A laminator's steel platen lies loose on insulating pads and grows as it heats from 20 to 180 °C. Two bolts from below keep it in place. Depths are measured down from the platen's underside.

- The platen has a thread M24 x 2, 34 deep.
- The bolt passes a backing plate with a hole of 90 and a pad with a hole of 50.
- A beam flange lies from 45 to 62.5 deep. For one bolt it has a hole of 34, for the other a slot 34 x 50, in which the bolt travels about 4.
- The bolt must leave the platen free to slide, but stop it from lifting off.
- Uneven pad friction can push 8.3 kN sideways at the flange: about half of one pad's 222 kN / 4 x 0.3.
- The beam's web stands 67.5 beside the axis, and its lower flange starts 287.5 deep. A spanner must fit between.
- We fit 720 a year.

This bolt must locate without clamping, so it has a shoulder. That is drawn tight against the platen, while the head stays clear of the flange.

- **Shoulder:** 32 in diameter, with 1 of play all round in the hole of 34. Its length of 66.5 puts the head 4 below the flange, so the platen slides freely but can lift only 4.
- **Head:** 53 across, wider than the slot is long. A hexagon of 36 under it takes a spanner from below.
- **Thread:** it ends 30 into the platen, 4 short of the bottom, so the shoulder seats first. A relief of 21 lets the thread run out.

The relief is the weakest section. If the tightened joint opened, 8.3 kN x 54 mm = 448 N m would put about 493 N/mm² on it. S355 would yield, whereas heat-treated 42CrMo4 holds. The bolt is turned from bar, with thread, shoulder and bearing face in one chucking so that they run true, and blackened.

CAD program (FreeCAD, mm):

```python
"""Platen bolt. It only locates the platen: its shoulder is drawn tight there, and its head, on z = 0, stays clear of the cross beam's flange.

Here z points down, and the platen's underside lies at z = -66.5."""

import math

import FreeCAD as App
import Part
from FreeCAD import Vector

PASS_Z = 1000
BED_TOP = 905
CROSS_BEAM_FLANGE = 17.5
PLATEN_T = 50
PLATEN_Z = PASS_Z - PLATEN_T
PLATEN_BOLT_D = 24
BOLT_END_L = 30
BOLT_RELIEF_D = 21
BOLT_RELIEF_L = 4
SHOULDER_D, BOLT_HEAD_D, BOLT_HEAD_T, BOLT_HEX, BOLT_HEX_H, HEAD_PLAY = 32, 53, 16, 36, 20, 4
SHOULDER_L = PLATEN_Z - BED_TOP + CROSS_BEAM_FLANGE + HEAD_PLAY


def rod(d, start, end):
    return Part.makeCylinder(d / 2, end - start, Vector(0, 0, start))


def hexagon(flats, start, end):
    r = flats / 2 / math.cos(math.pi / 6)
    corners = [Vector(r * math.cos(k * math.pi / 3), r * math.sin(k * math.pi / 3), start) for k in range(6)]
    outline = Part.makePolygon(corners + corners[:1])
    return Part.Face(outline).extrude(Vector(0, 0, end - start))


bolt = rod(PLATEN_BOLT_D, -SHOULDER_L - BOLT_END_L, -SHOULDER_L - BOLT_RELIEF_L)
end_edges = [e for e in bolt.Edges if e.BoundBox.ZMax < -SHOULDER_L - BOLT_END_L + 0.01]
bolt = bolt.makeChamfer(1.5, end_edges)
bolt = bolt.multiFuse([
    rod(BOLT_RELIEF_D, -SHOULDER_L - BOLT_RELIEF_L, -SHOULDER_L),
    rod(SHOULDER_D, -SHOULDER_L, 0),
    rod(BOLT_HEAD_D, 0, BOLT_HEAD_T),
    hexagon(BOLT_HEX, BOLT_HEAD_T, BOLT_HEAD_T + BOLT_HEX_H),
]).removeSplitter()

result = bolt
Part.show(result)
```
